- Folds the knee under a fuse carrier once its latch lets go, against the friction of two contact jaws, so that the carrier drops out.
- Datum: the axis of the knee's rivet, which is 7.9 mm thick and level.
- The part sits on the rivet, in a slot 18.4 mm wide in the carrier's foot.
- It pushes forward on the slot's front wall, 8.5 mm ahead of the axis. The wall can be used down to 15 mm below.
- It pushes back on a round rung of the toggle, 9 mm thick. With the knee straight, the rung's centre is 16 mm from the axis, to the rear and 33 degrees below level.
- Torque: 2.5 N·m with the knee straight, and still 0.5 N·m after it has folded 30 degrees.
- Rain, -30 to +40 C.
- One per cutout, 3,000 a year.

The torque may drop by 2.0 N·m over 30 degrees, a rate of 0.067 N·m per degree. Full torque then takes 2.5 / 0.067 = 37 degrees of winding. A torsion spring of 3 mm wire, with about 4.5 turns on a 13 mm mean diameter, gives that rate.

- **Bore:** 10 mm with the knee straight, when the coil is wound tight. It clears the rivet by 1 mm all round.
- **Outside:** 16 mm, which leaves 0.5 mm to the front wall.
- **Length:** 4.5 turns at 3.2 mm pitch, plus the wire, make 17.4 mm in the 18.4 mm slot. The open pitch keeps the turns from rubbing.
- **Legs:** both straight and 14 mm long. One ends on the wall. The other meets the rung 10 mm along, with 2.5 / 0.010 = 250 N, and has 4 mm left over.

The wire sees 32 x 2,500 / (π x 3³) = 943 MPa before the effect of its curve, so it has to be hard spring wire. Stainless 301 also stands the rain without plating. It is coiled to tighten under load.

The part in CadQuery (millimetres):

```python
"""Drop-out spring, drawn wound up, as it sits with the knee straight.

Coil it with the legs 37 degrees further apart than drawn, or it has no torque.
The rivet's axis is z; x points forward and y up.
"""

from math import acos, cos, degrees, radians, sin
import cadquery as cq

KNEE_RUNG_R = 4.5
KNEE_RUNG = 16
KNEE_RUNG_ANGLE = 213
KICK_D = 3
KICK_R = 6.5
KICK_PITCH = 3.2
KICK_COILS = 4
KICK_LEG = 14
KICK_SPLAY = 2
KICK_END = KNEE_RUNG_ANGLE - degrees(acos((KICK_R + KICK_D / 2 + KNEE_RUNG_R) / KNEE_RUNG))
LEAN = 2.5
KICK_ANGLE = KICK_COILS * 360 + KICK_END + LEAN - KICK_SPLAY


def polar(start, length, angle):
    return start[0] + length * cos(radians(angle)), start[1] + length * sin(radians(angle))


wire = KICK_D
radius = KICK_R
pitch = KICK_PITCH
angle = KICK_ANGLE
first_leg = KICK_LEG
last_leg = KICK_LEG

coil = cq.Wire.makeHelix(pitch, pitch * angle / 360, radius).Edges()[0]
start, end = coil.startPoint(), coil.endPoint()
path = cq.Wire.assembleEdges(
    [
        cq.Edge.makeLine(cq.Vector(radius, -first_leg, 0), start),
        coil,
        cq.Edge.makeLine(end, end + cq.Vector(*polar((0, 0), last_leg, angle + 90), 0)),
    ]
)

result = (
    cq.Workplane("ZX", origin=(radius, -first_leg, 0))
    .circle(wire / 2)
    .sweep(path, transition="transformed")
)
```
